An air cylinder tilts a glass pane by pushing on a lever. Design the fitting that joins its piston rod to the lever's pin.

Datum is the pin's axis; the rod's axis crosses it square. The rod ends 28 mm from the datum in an M27 × 2 thread, 44 mm long, which must also take a 13.5 mm lock nut. The pin is 25 mm thick. It turns in two bought bushes, one from each side, 28 mm outside and 15 mm long under a flange of 35 × 1.5 mm. The lever's plates stand 50 mm to each side of the rod's axis, and loose spacers fill whatever you leave.

At 8 bar the rod pushes 9.8 kN and pulls 9.2 kN, while the joint swings through about 85°. Expect glass dust. We build 300 a year.

The fitting has to carry nearly 10 kN both ways on a thread and a swinging pin. At 300 a year a forging die makes no sense, so I mill it from C45 flat bar, bore it and black it.

- **Thickness 40 mm.** Two 15 mm bushes go in with 10 mm between them. The bore's chamfered mouths leave 13.5 mm of each backed, so pressure on them is 9,800 / (25 × 27) = 15 MPa.
- **Width 45 mm, rounded about the pin.** This leaves 8.5 mm beside the 28 mm bore. Under pull that section sees 9,200 / (2 × 8.5 × 40) = 14 MPa. The flat sides are also wide enough for the 35 mm flanges. Both mouths of the bore are chamfered 1.5 mm × 45°, because a sharp edge would catch the bend under each flange and hold it off the face. The flange still has 2 mm of flat to bear on all round.
- **Length 56 mm from the pin.** The rod engages by 28 mm, about one thread diameter, and 16 mm of its thread stays outside for the lock nut.
- **A 9 mm hole** runs on from the thread's bottom and opens between the bushes, so blackening fluid is not trapped.

The model, in build123d:

```python
"""Tilt rod eye."""

from collections import namedtuple
from math import acos, atan2, cos, dist, pi, radians, sin, tan
from build123d import *

X = Vector(1, 0, 0)
Z = Vector(0, 0, 1)
CUT = Mode.SUBTRACT
PITCH = {4: 0.7, 5: 0.8, 6: 1, 8: 1.25, 10: 1.5, 12: 1.75, 20: 2.5}
G38 = (16.66, 1.337)
G12 = (20.96, 1.814)
Cyl = namedtuple("Cyl", "name bore stroke wall rod thread thread_len piston band bush square bolt lobe boss cap half nose nose_h port port_z")
LIFT = Cyl("Lift", bore=125, stroke=1200, wall=3.5, rod=32, thread=(27, 2), thread_len=54, piston=34, band=20, bush=40,
           square=110, bolt=12, lobe=12, boss=35, cap=55, half=70, nose=56, nose_h=40, port=G12, port_z=24)
TILT = LIFT._replace(name="Tilt", stroke=290, thread_len=44, piston=24, band=10, bush=25, cap=30, nose_h=35, port=G38, port_z=13)
EYE_W = 45
EYE_T = 40
EYE_LEN = 56
EYE_ENGAGED = 28
EYE_BUSH_D = 28
EYE_CHAMFER = 1.5  # clears the bend under each bush's flange


def at(origin, z=Z, x=None):
    return Plane(origin, x_dir=x, z_dir=z).location


def point(place, x=0, y=0, z=0):
    return (place * Pos(x, y, z)).position


def way(place, v=Z):
    return point(place, *v) - point(place)


Bore = namedtuple("Bore", "at along d depth pitch blind sink", defaults=(0, False, 0))


def tapped(start, along, thread, depth, blind=False):
    d, pitch = thread if isinstance(thread, tuple) else (thread, PITCH[thread])
    return Bore(start, along, d, depth, pitch, blind)


def tap_drill(d, pitch):
    return round((d - pitch) * 10 + 0.01) / 10


def drill_point(d):
    return d / 2 / tan(radians(59))


def spin(outline, place=Location(), mode=Mode.ADD):
    """Revolves an outline of (radius, height) about the z of place."""
    with BuildSketch(Plane.XZ, mode=Mode.PRIVATE) as half:
        Polygon(*[p for p, q in zip(outline, [*outline[1:], outline[0]]) if dist(p, q) > 1e-6], align=None)
    revolve(place * half.sketch.face(), Axis(point(place), way(place)), mode=mode)


def rod(d, z0, z1, place=Location(), mode=Mode.ADD, edge=0, bore=0):
    """A cylinder or ring, its edges broken by edge."""
    r, b, e = d / 2, bore / 2, edge if bore else 0
    spin([(b + e, z0), (r - edge, z0), (r, z0 + edge), (r, z1 - edge), (r - edge, z1), (b + e, z1), (b, z1 - e), (b, z0 + e)], place, mode)


def pad(face, z0, z1, plane=Plane.XY, mode=Mode.ADD, taper=0):
    extrude(plane.offset(z0) * face, z1 - z0, dir=plane.z_dir, taper=taper, mode=mode)


def belt(circles):
    """The outline drawn anticlockwise round circles (x, y, r); a negative r is a hollow, 0 a corner."""
    normals = [atan2(b[1] - a[1], b[0] - a[0]) - acos(round((a[2] - b[2]) / dist(a[:2], b[:2]), 12)) for a, b in zip(circles, [*circles[1:], circles[0]])]
    rim = lambda c, angle: (c[0] + c[2] * cos(angle), c[1] + c[2] * sin(angle))
    with BuildSketch(mode=Mode.PRIVATE) as sketch:
        with BuildLine():
            for k, c in enumerate(circles):
                come, go = normals[k - 1], normals[k]
                if c[2]:
                    swept = (go - come) % (2 * pi) - 2 * pi * (c[2] < 0)
                    ThreePointArc(rim(c, come), rim(c, come + swept / 2), rim(c, go))
                if dist(rim(c, go), end := rim(circles[(k + 1) % len(circles)], go)) > 1e-6:
                    Line(rim(c, go), end)
        make_face()
    return sketch.face()


def drill(holes):
    """Drilled, countersunk and tapped holes; a blind thread has three pitches of core hole under it."""
    for h in holes:
        r, core = h.d / 2, tap_drill(h.d, h.pitch) / 2 if h.pitch else h.d / 2
        mouth = [(h.sink / 2, -1), (h.sink / 2, 0), (r, h.sink / 2 - r)] if h.sink else [(r, -1)]
        floor = h.depth + 3 * h.pitch
        end = [(core, h.depth), (core, floor), (0, floor + drill_point(2 * core))] if h.blind else [(0, h.depth)]
        spin([(0, -1), *mouth, (r, h.depth), *end], at(h.at, h.along), CUT)


EYE_THREAD = tapped((EYE_LEN, 0, 0), -X, TILT.thread, EYE_ENGAGED + 3, True)
EYE_DRAIN = Bore((EYE_LEN, 0, 0), -X, 9, EYE_LEN - EYE_BUSH_D / 2 + 2)


def eye_outline():
    return belt([(EYE_LEN, -EYE_W / 2, 0), (EYE_LEN, EYE_W / 2, 0), (0, 0, EYE_W / 2)])


with BuildPart() as eye:
    pad(eye_outline(), -EYE_T / 2, EYE_T / 2)
    rod(EYE_BUSH_D, -EYE_T, EYE_T, mode=CUT)
    mouth = EYE_BUSH_D / 2 + EYE_CHAMFER
    for s in (1, -1):  # a 90 degree countersink from each side
        spin([(0, -1), (mouth, -1), (mouth, 0), (0, mouth)], at((0, 0, s * EYE_T / 2), Z * -s), CUT)
    drill([EYE_THREAD, EYE_DRAIN])

result = eye.part
```
